A toy arm's elbow needs a cover that also keeps the joint together for good. The joint is a hollow journal with a turning eye round it.

Datum: the journal's end face. Its blind hole is 4.02 mm across at the bottom, a little wider toward the mouth, and 8.2 mm deep. The eye has an 8 mm bore and stops 0.1 mm short of the datum. On the outer side the eye has a recess 11.4 mm across and 1.5 mm deep, and the cover should end flush with it.

The eye must stay free to turn. Assume a child's tug of 10 N along the axis. The outer face is in plain view, so no sink marks. Two per toy makes 200,000 a year.

The cap must hold the eye without squeezing it, so it seats on the journal's end and not on the eye. I make it a small ABS moulding: a head 11 mm across and 1.5 mm thick with a pin under it.

The head overlaps the eye's bore by 1.5 mm all round and leaves 0.2 mm at the recess's wall. The pin is 4 mm thick and 6 mm long, cemented in the journal; the last 2.2 mm of the hole takes spare cement, away from the turning faces. Over roughly 70 mm² of bond, 10 N is 0.14 MPa.

A solid pin would pull a sink mark into the visible face. Above about 60% of the head's 1.5 mm, the pin's wall can still show as a faint sink ring in ABS. A 1.8 mm core would leave a 1.1 mm wall, which is 73%. So the core up its middle is 2.4 mm across: the wall is 0.8 mm, 53% of the head, and 10 N puts only 1.2 MPa on it. A 0.4 mm chamfer leads the pin in, and the head's outer edge is broken by 0.2 mm.

The part in CadQuery (millimetres):

```python
"""Elbow cap."""

import math
import cadquery as cq

LEAD_IN = 0.4
ELBOW_CAP_D = 11
ELBOW_CAP_T = 1.5
PIN_D = 4
PIN_L = 6


def tan(a):
    return math.tan(math.radians(a))


r = ELBOW_CAP_D / 2 - ELBOW_CAP_T * tan(1)
head = (
    cq.Workplane("XZ")
    .polyline(
        [
            (0, 0),
            (ELBOW_CAP_D / 2, 0),
            (r + 0.2 * tan(1), ELBOW_CAP_T - 0.2),
            (r - 0.2, ELBOW_CAP_T),
            (0, ELBOW_CAP_T),
        ]
    )
    .close()
    .revolve(360, (0, 0, 0), (0, 1, 0))
)
pin = cq.Workplane("XY").circle(PIN_D / 2).extrude(-PIN_L).edges("<Z").chamfer(LEAD_IN)

# the core leaves a wall thin enough to keep sink marks off the head
core = cq.Workplane("XY").circle((PIN_D - 1.6) / 2).extrude(-PIN_L)

result = head.union(pin).cut(core)
```
